A solenoid's plunger is a T-shaped pack of iron sheets 10.8 mm thick, and one of these members on each flank joins it to the machine's link, whose eye has a 5 mm radius and turns on a 4 mm cross pin. With x back from the face where the wings land and y up from the axis, the pack's front is at x = -5.6, its wings reach y = ±13.5, its stem is 9.5 mm high and ends at x = 35.3, and 1.6 mm rivets pass at (-3.1, ±9.75), (9, 0) and (29, 0). The stem, flanks included, slides in a bore 13.8 × 9.9 mm, and only the wings may land; each member carries 60 N along x, and 200,000 are needed a year.

Two flanks of 1.2 mm bring the stem to 13.2 mm, which leaves 0.6 mm in the bore for paint and a thick pack. I blank them from DC01, tumbled and painted.

The pin's 4.2 mm hole is at x = -11.3, so the link's 5 mm eye clears the pack's front by 0.7 mm. The nose is rounded concentrically at 4.4 mm, leaving 2.3 mm of metal ahead of the hole: 60 N over 2 × 2.3 × 1.2 mm is 11 MPa in shear.

The plate runs the length of the stem, so that two rivets can tie it there as well as two in the head. It stops 0.3 mm short of the landing face and of the stem's tip, and so never strikes. No rivet may stand proud in the bore, so the holes are countersunk to 3.8 mm at 120 degrees. That wide angle needs only 0.6 mm of depth and leaves half of the plate as a land.

The model, in CadQuery:

```python
"""Clevis plate."""

import math
import cadquery as cq

PLATE = 1.2
PLATE_R = 0.6
CORNER_R = 1
WINDOW_END = 35.5
RIVET_PLAY = 0.1
STEM_H = 9.5
TIP_GAP = 0.2  # lets the wings land first, and keeps residual magnetism from holding the plunger
STEM_L = WINDOW_END - TIP_GAP
CLEVIS_H, NOSE_R = 26, 4.4
CLEVIS_BACK = 0.3  # the plates end short of the wings and of the stem's tip
EYE_X, EYE_D = -11.3, 4.2  # for a 4 mm clevis pin
PLUNGER_RIVET_D = 1.6  # the shanks stand 1.5 d or more from every edge of the narrow head
SINK_D = 3.8
SINK_ANGLE = 120  # leaves half of the plate as a land
HEAD_RIVETS = [(-3.1, 9.75), (-3.1, -9.75)]
PLUNGER_RIVETS = HEAD_RIVETS + [(9, 0), (29, 0)]


def both_halves(upper):
    """The corners (x, y, radius) of an outline that is symmetric about the X axis."""
    return upper + [(x, -y, r) for x, y, r in reversed(upper)]


def flat_piece(corners, thickness):
    piece = cq.Workplane("XY").polyline([c[:2] for c in corners]).close().extrude(thickness)
    for x, y, r in corners:
        piece = piece.edges(cq.selectors.NearestToPointSelector((x, y, thickness / 2))).fillet(r)
    return piece


APEX = EYE_X - NOSE_R * math.sqrt(2)  # the nose's flanks meet square
CLEVIS = [(APEX, 0, NOSE_R), *both_halves([
    (APEX + CLEVIS_H / 2, CLEVIS_H / 2, NOSE_R), (-CLEVIS_BACK, CLEVIS_H / 2, CORNER_R),
    (-CLEVIS_BACK, STEM_H / 2, CORNER_R), (STEM_L - CLEVIS_BACK, STEM_H / 2, PLATE_R)])]

clevis = (
    flat_piece(CLEVIS, PLATE)
    .faces(">Z").workplane(origin=(0, 0, 0))
    .pushPoints([(EYE_X, 0)]).hole(EYE_D)
    .pushPoints(PLUNGER_RIVETS).cskHole(PLUNGER_RIVET_D + RIVET_PLAY, SINK_D, SINK_ANGLE)
)

result = clevis
```
